A greased gear case drives the rollers of a robot vacuum; this piece closes its open side and steadies the shafts. Places are (rearward of the wheel axle, above the floor), depth outward.

- Case edge at depth 18. Outline: a belt round circles of radius 12.5 at (16, 20), 17 at (−0.3, 51.4), 15 at (−16.3, 51.4), 14.1 at (−17.6, 33.5) and 9.3 at (−19, 16.8). Its inner face is 1.4 inside the belt.
- Gear teeth end at depth 16.8; the pinion at (−0.3, 51.4) ends at 17.
- Turning journals, 8 across, reach depth 19.9 at (16, 20) and (−19, 16.8).
- Fixed 2 mm pins end at 18.8, at (−0.3, 51.4), (3.1, 35.3) and (−17.6, 33.5).
- Case posts, 6.6 across, for 2.9 mm screws: (17.6, 52.5), (−33.6, 32). A 2.2 mm screw: (−3, 15).
- A wall stands at depth 23.
- 60,000 a year; hair and dust outside.

It is a lid and a bearing plate at once. In acetal the journals can run in it without bushes, in bores of 8.25 mm. A flat 2 mm plate would give them little length, so bosses of 11.2 mm reach inward to depth 17.1, just clear of the teeth, and make the bores 2.9 mm long. Less the 0.4 mm chamfer at the mouth and the 0.1 mm by which the journals end short, 2.4 mm of that bears.

The three pins need their free ends held, or the tooth forces would tilt them in the case. Each gets a 5 mm boss with a blind hole of 2.05 mm that ends at depth 19, so the pin has 0.2 mm of end play and no grease leaks past it.

A lip 0.9 mm deep and about 1 mm thick enters the case with 0.2 mm of clearance. It makes a longer path for grease and dust; it is cut away round the case's posts. It doesn't place the cover: the pins do, as their holes leave only 0.025 mm all round. Two lugs spread over the posts for the long screws. The outside is flat, which leaves 3 mm to the wall for the screw heads.

The model, in FreeCAD:

```python
"""Brush cover."""

import FreeCAD as App
import Part
from FreeCAD import Vector
from math import acos, atan2, cos, degrees, dist, radians, sin, tan

WALL, THIN, DRAFT = 2.5, 2, 0.6
UNDER = 10  # ground clearance
CLEAR = 3.2
CLEAR_S = 2.5


def polar(r, angle, centre=(0, 0)):
    return centre[0] + r * cos(radians(angle)), centre[1] + r * sin(radians(angle))


def meet(a, ra, b, rb):
    """The point at ra from a and rb from b, to the right of the line from a to b."""
    d = dist(a, b)
    return polar(ra, degrees(atan2(b[1] - a[1], b[0] - a[0]) - acos((ra**2 + d**2 - rb**2) / (2 * ra * d))), a)


def centres(a, b):
    return a[0] * (a[1] + b[1]) / 2


PINION = (0.5, 10, 0.35)
SECOND = (0.5, 54, -0.35)
SECOND_PINION = (0.8, 15, 0)
IDLER = (0.8, 26, 0)
BRISTLE_WHEEL = (0.8, 24, 0)
BEATER_WHEEL = (0.8, 16, 0)
LAYER_3 = (11.3, 16.8)
CASE_DEPTH = 18
BRUSH_WALL = 1.6
PIN_D = 2
BRISTLE = (-16, 20)
BEATER = (19, 16.8)
BRISTLE_AT, BEATER_AT = (-BRISTLE[0], BRISTLE[1]), (-BEATER[0], BEATER[1])
IDLER_1 = polar(centres(BRISTLE_WHEEL, IDLER), 130, BRISTLE_AT)
IDLER_2 = meet(IDLER_1, centres(IDLER, IDLER), BEATER_AT, centres(IDLER, BEATER_WHEEL))
BRUSH_SECOND = polar(centres(IDLER, SECOND_PINION), 102, IDLER_1)
BRUSH_MOTOR_AT = polar(centres(PINION, SECOND), 180, BRUSH_SECOND)
GUARD_LOW = UNDER - WALL  # height of the gear case's lowest edge above the floor
BRUSH_HULL = [(BRISTLE_AT, BRISTLE[1] - GUARD_LOW), (BRUSH_SECOND, 17), (BRUSH_MOTOR_AT, 15), (IDLER_2, 14.1), (BEATER_AT, BEATER[1] - GUARD_LOW)]
BRUSH_BOLTS, BRUSH_SCREW = [(17.6, 52.5), (-33.6, 32)], (-3, 15)


def discs(d, points, z0, z1):
    """Upright cylinders from z0 up to z1."""
    return [Part.makeCylinder(d / 2, z1 - z0, Vector(x, y, z0)) for x, y in points]


def hull(circles, z0, z1, inset=0):
    """A belt round circles (centre, radius), given anticlockwise, extruded from z0 up to z1."""
    normals = [degrees(atan2(b[1] - a[1], b[0] - a[0]) - acos((ra - rb) / dist(a, b))) for (a, ra), (b, rb) in zip(circles, circles[1:] + circles[:1])]
    arcs = []
    for k, (centre, r) in enumerate(circles):
        start, sweep = normals[k - 1], (normals[k] - normals[k - 1]) % 360
        arcs.append([Vector(*polar(r - inset, start + t * sweep, centre), z0) for t in (0, 0.5, 1)])
    edges = []
    for arc, following in zip(arcs, arcs[1:] + arcs[:1]):
        edges.append(Part.Arc(*arc).toShape())
        edges.append(Part.LineSegment(arc[2], following[0]).toShape())
    return Part.Face(Part.Wire(edges)).extrude(Vector(0, 0, z1 - z0))


def boss(d, place, z0, z1):
    """A round boss of diameter d at z0, narrowing by the draft angle down to z1."""
    height = z0 - z1
    return Part.makeCone(d / 2 - height * tan(radians(DRAFT)), d / 2, height, Vector(*place, z1))


def bore(d, place, z0, z1, lead):
    """A straight hole from z0 up to z1, with a lead-in chamfer at z0."""
    r = d / 2
    mouth = Part.makeCone(r + lead, r, lead, Vector(*place, z0))
    return mouth.fuse(Part.makeCylinder(r, z1 - z0 - lead, Vector(*place, z0 + lead)))


rollers, top = [BRISTLE_AT, BEATER_AT], CASE_DEPTH + THIN
pins = [(BRUSH_SECOND, LAYER_3[1] + 0.4), (IDLER_1, LAYER_3[1] + 0.2), (IDLER_2, LAYER_3[1] + 0.2)]

# A plate with a lip that enters the case
plate = hull(BRUSH_HULL, CASE_DEPTH, top)
lugs = discs(6.6, BRUSH_BOLTS, CASE_DEPTH, top)
lip_end = CASE_DEPTH - 0.9
lip = hull(BRUSH_HULL, lip_end, CASE_DEPTH, BRUSH_WALL + 0.05)
lip = lip.cut(hull(BRUSH_HULL, lip_end, CASE_DEPTH, BRUSH_WALL + 1.1))
for gap in discs(6.6 + 2 * 0.3, BRUSH_BOLTS, lip_end, CASE_DEPTH):
    lip = lip.cut(gap)

bosses = [boss(5, place, CASE_DEPTH + 1, z) for place, z in pins]
bosses += [boss(11.2, place, top - 1, LAYER_3[1] + 0.3) for place in rollers]
cover = plate.multiFuse(lugs + lip.Solids + bosses).removeSplitter()

holes = [bore(PIN_D + 0.05, place, z, CASE_DEPTH + 1, 0.2) for place, z in pins]
holes += [bore(8.25, place, LAYER_3[1] + 0.3, top, 0.4) for place in rollers]
holes += discs(CLEAR, BRUSH_BOLTS, CASE_DEPTH, top)
holes += discs(CLEAR_S, [BRUSH_SCREW], CASE_DEPTH, top)
for hole in holes:
    cover = cover.cut(hole)

result = cover.removeSplitter()
Part.show(result)
```
